- Standing axle of a track's idler wheel, held between two fork cheeks.
- Datum: the wheel's middle plane. All distances apply to both sides.
- 6204 bearings (bore 20, width 14) sit from 8 to 22 mm out, pressed on.
- Loose sleeves, bore 20.2, run from 22 to 57 mm. They must be clamped hard against the bearings' inner rings.
- The cheeks start at 57.5 mm, behind 0.5 mm shims. They have slots for M12 bolts, along which the wheel slides to tension the track.
- The hull is only 32 mm from the inner cheek, so a fitter can release and clamp the wheel from the outer side alone.
- The track pulls with up to 4 kN, shared by the two bearings.
- Wet and gritty; 48 a year.

With no room for a spanner on the hull side, one long M12 bolt has to do the clamping. The axle is therefore drilled through at 12.5 mm instead of being tapped at its ends.

It is turned from C45 bar. The middle is 25 mm across and 16 mm long, and its shoulders set the bearings 8 mm either side of centre. The seats are 20.01 mm for a light press.

The axle is 113 mm long and ends 0.5 mm inside each sleeve. If it reached the shims, the bolt would squeeze the axle and leave the bearings loose.

For strength I take the cheeks as simple supports: 2 kN × (57 − 15) mm = 84 Nm. The drilled seat has a section modulus of 667 mm³, which gives 126 MPa. C45 carries that with ample reserve.

The model, in CadQuery:

```python
"""Idler axle."""

import cadquery as cq

BALL_BEARINGS = {"6805": (25, 37, 7, 28.8), "6204": (20, 47, 14, 28.6), "6701": (12, 18, 4, 14)}  # bore, outside, width, inner ring
LEAD_IN = 0.5  # chamfer on seats and spigots
BEARING_FIT = 0.01  # k5 on a bearing's shaft seat
SEAL_GAP = 1
IDLER_W = 60
OVER_SPACERS = 114
AXLE_D = 25
AXLE_SUNK = 0.5  # an axle ends inside its spacers, so that its bolts clamp them and the bearings' inner rings
AXLE_L = OVER_SPACERS - 2 * AXLE_SUNK
WHEEL_SEAL_W = 7
BEARING_SUNK = WHEEL_SEAL_W + SEAL_GAP
SEAT_DEPTH = BEARING_SUNK + BALL_BEARINGS["6204"][2]


def axle(width):
    seat, shoulder = BALL_BEARINGS["6204"][0] + BEARING_FIT, width / 2 - SEAT_DEPTH
    return (
        cq.Workplane("XY")
        .cylinder(AXLE_L, seat / 2)
        .edges("%CIRCLE")
        .chamfer(LEAD_IN)
        .union(cq.Workplane("XY").cylinder(2 * shoulder, AXLE_D / 2))
    )


def make_idler_axle():
    """One bolt passes through it, so that the idler is slackened and clamped from outside."""
    return axle(IDLER_W).faces(">Z").workplane().hole(12.5)


result = make_idler_axle()
```
